The hinged lid of a cleaning robot shuts on two rubber buffers near its front edge. They need something to stand on, between the two side plates of the frame.

Datum: the machine's middle, the line through both buffers, and the level of their feet.

- Buffers 165 mm to each side, 12 mm in diameter, with M5 studs 5 mm long.
- Inner faces of the side plates 235 mm to each side.
- A water tank's front is 9 mm behind the line. Cables pass 12 mm ahead of it, and others 17 mm below the buffers' feet. The top of the front cover ends 8.5 mm ahead of the line, about 40 mm above the feet.
- Staff press the lid shut with up to 200 N, which may all land on one buffer.
- Indoors, occasional splashes. 1,500 a year.

The tank and the cables leave a slot 21 mm wide, so this is a slim bar, 14 mm deep. On the brief's line it would stay only 2 mm off a tank of nominal length. The tank is 537 mm long and seated at its back, and such mouldings vary by about 1%, so its front can come 5 mm forward, 3 mm into a bar on that line. The bar and its buffers therefore stand 4 mm ahead of the brief's line, which leaves 6 mm to a nominal tank and about 0.6 mm to the longest, and 1 mm below the brief's level, because the lid slopes.

Two neighbours must make room. The cables ahead would be only 1 mm off the bar, so their designer is asked to move them 4 mm forward, which makes it 5 mm. The buffers would stand 1.5 mm into the rear edge of the front cover, so its designer is asked for a notch in this edge at each buffer, 20 mm wide and 4 mm deep, which leaves 2.5 mm ahead of the rubber and is hidden by the lid.
 The bar is laser-cut from 10 mm S235 plate, 470 mm long, and welded between the side plates, which saves brackets.

The weakest place is a stud hole, where 9 mm of the width is left. With 200 N on one buffer, 70 mm from the end, and the ends taken as free to turn, the moment is 200 x 70 x 400 / 470 = 11,900 N mm. Over 9 x 10² / 6 = 150 mm³ that is 79 MPa, a third of the yield.

The holes are tapped M5 right through, deeper than the studs need. Powder coat goes on with the frame.

The model, in CadQuery:

```python
"""Lid rest. The origin lies in the machine's middle, 675 mm behind the buffers and 1048.5 mm below their feet; the machine's front points to -y, and z points up."""

import cadquery as cq

FRAME_X = 240
FRAME_T = 5
LID_BUFFERS = [(-165, -675), (165, -675)]  # 4 mm ahead of the brief's line, clear of a tank moulded long
LID_REST_Z = 1048.5  # 1 mm below the brief's level, as the lid slopes

bar = (
    cq.Workplane("XY", origin=(0, 0, LID_REST_Z - 10))
    .center(0, LID_BUFFERS[0][1])
    .rect(2 * (FRAME_X - FRAME_T), 14)
    .extrude(10)
    .cut(
        cq.Workplane("XY", origin=(0, 0, LID_REST_Z - 10))
        .pushPoints(LID_BUFFERS)
        .circle(5 / 2)
        .extrude(10)
    )
)

result = bar
```
